Two 13 kg batteries slide side by side into the base of a mobile robot, onto plugs that they meet blind. This part guides them sideways and stops them lifting. Heights count from the tray's top, widths from its centre line.

- Batteries: each 148 mm wide, 215 high and 260 long, centred 75 to either side, with 4 mm chamfers on their edges.
- The plugs find their sockets from up to 3 mm off.
- Tray: 3 mm steel sheet, 324 mm wide over the 130 mm of length where this part stands.
- Free height over the tray: 225 mm.
- Load: the robot turns and brakes at up to 2 m/s², so both batteries together push sideways with 52 N.
- 60 a year.

The batteries need walls at both sides and a roof, and nothing between them. One strip bent into a U does that: 2 mm mild steel, cut by laser and bent twice, which needs no tooling at 60 a year and welds to the steel tray.

The strip is 110 mm wide and measures 302 x 217 mm inside. That leaves 2 mm beside each battery and above it, within the 3 mm that the plugs forgive. The inner bend radius of 2 mm stays clear of the batteries' 4 mm chamfers.

Each battery is slid in along its own side wall, which keeps it within 2 mm of its plug's centre. The first is no guide for the second: when it lies against its wall, the second can stray 302 - 2 x 148 - 2 = 4 mm inward, more than the plugs forgive. Outside the legs, 9 mm of tray is left for a fillet weld.

If the whole 52 N acted at the roof, the feet would see about 0.3 x 52 x 218 = 3,400 N mm. Over a section modulus of 73 mm³ that is 46 MPa, far below the steel's 235.

The model, in OpenSCAD:

```openscad
// Battery hoop. Guides the batteries onto their plugs and keeps them down. Here z counts from the floor; the tray's top is z = 108.

$fn = 96;

SKIN = 2;
CASTER_H = 100;
BRIDGE_T = 5;
BATTERY = [148, 260, 215];
BATTERY_X = 75;
TRAY_T = 3;
TRAY_Z = CASTER_H + BRIDGE_T + TRAY_T;
HOOP_W = 110;
HOOP_PLAY = 2;

eps = 0.01;

// A block from tip up to base, with its two upper corners rounded.
module arch(half, base, tip, radius) {
    hull() {
        translate([-half, tip])
            square([2 * half, base - radius - tip]);
        for (side = [-1, 1])
            translate([side * (half - radius), base - radius])
                circle(r = radius);
    }
}

// A U, bent at an inner radius of one thickness.
module channel(half, base, tip, t) {
    difference() {
        arch(half + t, base + t, tip, 2 * t);
        arch(half, base, tip - eps, t);
    }
}

rotate([90, 0, 0])
    linear_extrude(height = HOOP_W, center = true)
        channel(BATTERY_X + BATTERY[0] / 2 + HOOP_PLAY, TRAY_Z + BATTERY[2] + HOOP_PLAY, TRAY_Z, SKIN);
```
